Needed: 1,000 a year of the moving piston in a fork's oil damper. It must let oil through easily as the fork compresses, and force it through one adjustable central opening as the fork extends.

The datum is the top face of its 13.95 mm rod. The rod is tapped M10 × 1 from 2 to 13.5 mm down, with a 10.5 mm mouth. A needle with a 60° cone closes the central opening from below; it seats on a 6 mm circle 12 mm down.

The cylinder's bore is 27 mm. A split PTFE band, 24 mm inside and 4.9 mm wide, guides the piston. The check valve is a bought steel shim, 12.2 × 24 × 0.5 mm, which should float by 1.5 mm between rod and piston.

At full compression there is 12.5 mm of room above the datum. On fast extension, oil below the piston reaches 105 bar and pulls on the rod with 4.4 kN.

Two oil paths share one turned piece. Eight 3 mm ports on a 19 mm circle give 57 mm² for compression, and a 6 mm bore down the middle serves rebound.

The shim lies under the ports. It floats on a 12 mm neck, 2 mm long, which leaves 1.5 mm of lift. Its open edge is then π × 24 × 1.5 = 113 mm², twice the area of the ports, so the ports set the flow. Shut, it overlaps them by 1 mm outside.

The stud is M10 × 1 and 12 mm long, its end forming the needle's seat. With the bore through it, about 32 mm² is left at the thread's root: 4,400 / 32 = 137 MPa. 6061-T6 carries this at half its yield, and turns and drills cleanly.

The body is 26.7 mm across and 8 mm high, with a groove for the band at mid-height. Its top stands 10 mm above the rod, 2.5 mm inside the room allowed.

The part in OpenSCAD (millimetres):

```openscad
// Damper piston. z = 0 is the face that the shim shuts.

$fn = 96;

STANCHION_D = 32;
PISTON_D = 26.7;
BAND_BORE = 24;
BAND_W = 5;
VALVE_PISTON_H = 8;
STUD_D = 10;
STUD_L = 12;
ORIFICE_D = 6;
PORTS = 8;
PORT_D = 3;
PORT_R = 9.5;
SHIM_H = 0.5;
SHIM_NECK_D = 12;
SHIM_LIFT = 1.5;
SHIM_NECK_L = SHIM_H + SHIM_LIFT;
CHAMFER = 0.6;

tip = -SHIM_NECK_L - STUD_L;
eps = 0.01;

module make_ring(inside, outside, height) {
    linear_extrude(height)
        difference() {
            circle(d = outside);
            circle(d = inside);
        }
}

module band_groove() {
    translate([0, 0, (VALVE_PISTON_H - BAND_W) / 2])
        make_ring(BAND_BORE, STANCHION_D, BAND_W);
}

module body() {
    rotate_extrude()
        polygon([
            [0, tip],
            [STUD_D / 2 - CHAMFER, tip],
            [STUD_D / 2, tip + CHAMFER],
            [STUD_D / 2, -SHIM_NECK_L],
            [SHIM_NECK_D / 2, -SHIM_NECK_L],
            [SHIM_NECK_D / 2, 0],
            [PISTON_D / 2, 0],
            [PISTON_D / 2, VALVE_PISTON_H - CHAMFER],
            [PISTON_D / 2 - CHAMFER, VALVE_PISTON_H],
            [0, VALVE_PISTON_H]
        ]);
}

module piston() {
    difference() {
        body();
        band_groove();

        translate([0, 0, tip - eps])
            cylinder(d = ORIFICE_D, h = VALVE_PISTON_H - tip + 2 * eps);

        for (i = [0 : PORTS - 1])
            rotate([0, 0, i * 360 / PORTS])
                translate([PORT_R, 0, -eps])
                    cylinder(d = PORT_D, h = VALVE_PISTON_H + 2 * eps);
    }
}

piston();
```
